- Top of an outrunner's rotor: joins shaft, magnet ring and propeller.
- Datum: the propeller's seating plane; depths are below it.
- Shaft: 5.025 mm at the seat, with a 6.5 mm collar whose top is 4 mm deep. An M5 stud continues upward.
- Propeller hub: 9.9 mm across underneath, with an 8 mm recess that may hold a moulding stub. A nut clamps it down.
- Steel ring: 26 mm outside, 24.1 mm bore, upper end 3.8 mm deep, bonded.
- 14 magnets, 4 mm wide, evenly spaced inside the ring, upper ends 5 mm deep.
- Fixed parts below: coils to 4 mm deep, between 6.3 and 10.5 mm radius; stator 22 mm across, from 5.5 mm deep.
- 19,000 rpm under load, 25,500 free; 0.05 N m; 4.5 N thrust. The coils need cooling air.
- 12,000 a year.

At 19,000 rpm this piece must run true, so the bore, the spigot and the propeller's seat are all turned. I choose 7075 for its strength in thin spokes and round a press fit.

A 9 mm hub reaches down to the shaft's collar and gives the 5 mm H6 bore 3.2 mm of full seat. The nut then clamps propeller and cap against the collar. A relief 8 mm wide and 0.6 mm deep faces the propeller's recess, so a stub cannot lift the hub.

The ring slides over a 24.06 mm spigot, with 0.04 mm left for adhesive. Fourteen milled notches, 4.3 mm wide, space the magnets and set their height.

Five windows pass air over the coils, each with a scoop 1.7 mm deep that runs out through the rim. At full height the spokes are about 3 mm wide beside the hub. The ceiling stays 1 mm above the coils.

The model, in FreeCAD:

```python
"""Bell cap. Five spokes on a hub, with a scoop and a vent between each two; a notch for each magnet.
The propeller's seat is at z = 16, and depths run down from there."""

import FreeCAD as App
import Part
from FreeCAD import Vector

BELL_D, BELL_TOP, BELL_T, BELL_SEAM, SPIGOT_H, BELL_RECESS_D = 26, 16, 3, 12.2, 1.2, 22.4
BELL_HUB_D, BELL_HUB_Z = 9, 12  # under the spokes: lengthens the shaft's seat
GATE_RELIEF_H = 0.6  # in the cap's top, under the propeller's hub: clears the stub of its gate
RING_ID = 24.1
RING_PLAY = 0.04
VENTS, VENT_CORE, VENT_R = 5, [(7.3, -0.9), (9.2, -1.8), (9.2, 1.8), (7.3, 0.9)], 1.6
SCOOP_CORE, SCOOP_R, SCOOP_DEPTH = [(7.3, -0.9), (15, -4.4), (15, 4.4), (7.3, 0.9)], 2.1, 1.7
POLES = 14
MAGNET_SLOT_W, MAGNET_SLOT_H = 4.3, 0.8  # notches in the spigot space the magnets evenly
M5 = 5
HUB_RECESS_D = 8


def padded(core, radius):
    """A polygon grown by a radius."""
    points = [Vector(x, y, 0) for x, y in core]
    return Part.Face(Part.makePolygon(points + points[:1])).makeOffset2D(radius)


def section(points):
    """The half section (radius, z) of a round piece."""
    points = [Vector(r, 0, z) for r, z in points]
    return Part.Face(Part.makePolygon(points + points[:1]))


def bell_section():
    """Half section of the bell cap, from its bore over the top to its recess."""
    r, spigot, low, ceiling = BELL_D / 2, (RING_ID - RING_PLAY) / 2, BELL_SEAM - SPIGOT_H - MAGNET_SLOT_H, BELL_TOP - BELL_T
    return [
        (M5 / 2, BELL_HUB_Z + 0.2), (M5 / 2, BELL_TOP - GATE_RELIEF_H), (HUB_RECESS_D / 2, BELL_TOP - GATE_RELIEF_H), (HUB_RECESS_D / 2, BELL_TOP),
        (r - 0.6, BELL_TOP), (r, BELL_TOP - 0.6), (r, BELL_SEAM), (spigot, BELL_SEAM),
        (spigot, low + 0.2), (spigot - 0.2, low), (BELL_RECESS_D / 2, low), (BELL_RECESS_D / 2, ceiling),
        (BELL_HUB_D / 2, ceiling), (BELL_HUB_D / 2, BELL_HUB_Z), (M5 / 2 + 0.2, BELL_HUB_Z),
    ]


def polar(shape, count):
    """Copies of a shape, spaced evenly around the z axis."""
    return [shape.rotated(Vector(0, 0, 0), Vector(0, 0, 1), i * 360 / count) for i in range(count)]


cap = section(bell_section()).revolve(Vector(0, 0, 0), Vector(0, 0, 1), 360)
for core, radius, depth in ((SCOOP_CORE, SCOOP_R, SCOOP_DEPTH), (VENT_CORE, VENT_R, BELL_T)):
    outline = padded(core, radius).translated(Vector(0, 0, BELL_TOP))
    cap = cap.cut(polar(outline.extrude(Vector(0, 0, -depth)), VENTS))
notch = Part.makeBox(
    MAGNET_SLOT_W, MAGNET_SLOT_W, MAGNET_SLOT_H,
    Vector((BELL_RECESS_D - MAGNET_SLOT_W) / 2, -MAGNET_SLOT_W / 2, BELL_SEAM - SPIGOT_H - MAGNET_SLOT_H),
)
cap = cap.cut(polar(notch, POLES))

result = cap.removeSplitter()
Part.show(result)
```
